Two rounded corners close a robot's painted sheet-metal body at its tail, left and right. Budget for 100 a year and almost no tooling.

Datum: the upright axis of the corner's 70 mm outer radius; heights from the ground.
- The neighbouring panels are 2 mm thick, with outer faces 70 mm from the axis. They rise from 130 to 259, then slope inward at 45 degrees to 279.4. At the bottom they have a flange, 18 mm inward. They end 8.5 mm before the curve begins.
- A flat cover lies on top, at heights 278 to 280. Its edge runs 48 mm from the axis, round the curve too.
- Inside the curve, a wall of the frame reaches 54.6 mm from the axis, up to height 158.
- At each end stands a frame post, with its face 17 mm before the curve begins. It has 7 mm holes, 58 mm from the axis, at heights 170 and 215. M4 screws come through it.
- The welded posts may be off by 1.5 mm, and the seams must still look even.
- Loads are knocks and hands only. The colour must match the panels.

The upright part could be rolled from sheet, but the bend into the sloping shoulder curves both ways. In metal that means a press tool, which 100 pieces a year don't pay for. I print it in PA12 powder, fill the surface and paint it to match the panels.

The wall is 2.5 mm, and its outer face follows the panels' profile. The lower flange is only 12 mm wide, and so clears the frame's wall by 3.4 mm. A slope as long as the panels' would clear the top cover by only 0.14 mm, which the print's scatter of about 0.3 mm and the paint use up: it ends 0.6 mm sooner and clears the cover by 0.7 mm. At each end the curve continues straight for 6.5 mm and leaves a 2 mm seam, wide enough that a small error doesn't show.

Two lugs at each end, 16 mm high, reach behind the panel, stay 0.3 mm clear of it and end 2.5 mm short of the post's face. Each holds a heat-set M4 insert. The screw floats by 1.5 mm in the post's hole, but with lugs right against the posts this would align the corner only in height: the two posts' faces stand at right angles, and the lugs clamped to one fix the direction that the other's float should free. A post that is off by 1.5 mm would take the corner along, which leaves a seam of 0.5 or 3.5 mm at that end and a step of 1.5 mm at the other. The post's hole is also wider than the insert, so a tightened screw could pull the insert out.

So steel washers, 12 mm across with a 4.3 mm hole and 1 to 4 mm thick in all, fill the gap at each screw and hold the insert back. They are 1 and 0.5 mm thick, which sets the corner to within 0.25 mm. It goes on with 2.5 mm at each screw, and the panels are held up to it; where a seam or a step shows an error, the washers are changed before the panels, which hide the screws, go on for good.

The screws are M4x25. Past a 1.6 mm washer under the head, the 12 mm post and the packing, they reach 7.4 to 10.4 mm into the lug. The insert is 8 mm long, and its hole 12 mm deep, so no screw touches the bottom.

Both ends are alike, mirrored about the diagonal, so one part fits left and right.

The model, in FreeCAD:

```python
"""Rear corner. About the centre of its radius. Two lugs at each end bear on a post through washers."""

import math
import FreeCAD as App
import Part
from FreeCAD import Vector

HALF_W = 400
HALF_L = 600
ALU = 2
NECK_X = 378
BODY_Z = 130
SHOULDER_Z = 259
TOP_X = 378
SEAMS = (-448, -198, 267, 522)
SEAM_GAP, CORNER_GAP = 1, 2  # wider than a hairline, for the scatter of the welded frame
REAR_R = 70
END_POST_Y = (-440, 507)
POST_W = 12
TOP_TUBE = 20
CORNER_SCREW_Z = (170, 215)
PACKING = 2.5  # washers between lug and post; 1 to 4, as the post stands
X, Y, Z = Vector(1, 0, 0), Vector(0, 1, 0), Vector(0, 0, 1)


def block(x0, x1, y0, y1, z0, z1):
    return Part.makeBox(x1 - x0, y1 - y0, z1 - z0, Vector(x0, y0, z0))


def outline(points):
    """Face in the XZ plane with its corners at the points; a point (x, z, r) is rounded."""
    corners = [Vector(p[0], 0, p[1]) for p in points]
    spots = []
    for k, (p, c) in enumerate(zip(points, corners)):
        if len(p) > 2:
            a = (corners[k - 1] - c).normalize()
            b = (corners[(k + 1) % len(corners)] - c).normalize()
            half = a.getAngle(b) / 2
            middle = c + (a + b).normalize() * (p[2] / math.sin(half) - p[2])
            spots.append((c + a * (p[2] / math.tan(half)), middle, c + b * (p[2] / math.tan(half))))
        else:
            spots.append((c,))
    edges = []
    for k, spot in enumerate(spots):
        edges.append(Part.LineSegment(spots[k - 1][-1], spot[0]).toShape())
        if len(spot) > 1:
            edges.append(Part.Arc(*spot).toShape())
    return Part.Face(Part.Wire(edges))


SHOULDER = [(HALF_W, BODY_Z), (HALF_W, SHOULDER_Z), (TOP_X + 2, SHOULDER_Z + HALF_W - TOP_X - 2)]  # ends 0.6 sooner than the panels, clear of the top cover
CORNER_FLAT = HALF_L - REAR_R - SEAMS[3] + SEAM_GAP / 2 - CORNER_GAP
CORNER_LUG = END_POST_Y[1] + POST_W / 2 + PACKING - (HALF_L - REAR_R)
CORNER_SCREW_R = NECK_X + TOP_TUBE / 2 - (HALF_W - REAR_R)

# section of the bent sheet: outer face upwards, inner face back down
t, r = ALU + 0.5, 1.5
(x0, z0), (x1, z1), (x2, z2) = [(x - HALF_W + REAR_R, z) for x, z in SHOULDER]
section = outline([
    (REAR_R - 12, z0),
    (x0, z0, r + t),
    (x1, z1, r + t),
    (x2, z2),
    (x2 - t / math.sqrt(2), z2 - t / math.sqrt(2)),
    (x1 - t, z1 - t * math.tan(math.radians(22.5)), r),
    (x0 - t, z0 + t, r),
    (REAR_R - 12, z0 + t),
])

end = section.extrude(Y * -CORNER_FLAT)
for z in CORNER_SCREW_Z:
    end = end.fuse(block(CORNER_SCREW_R - 7, REAR_R - ALU - 0.3, CORNER_LUG, 0, z - 8, z + 8))
    end = end.cut(Part.makeCylinder(5 / 2, 12, Vector(CORNER_SCREW_R, CORNER_LUG, z), Y))  # heat-set inserts M4, with room for the screw's end

corner = section.revolve(Vector(0, 0, 0), Z, 90)
across = end.mirror(Vector(0, 0, 0), X - Y)

result = corner.multiFuse([end, across]).removeSplitter()
Part.show(result)
```
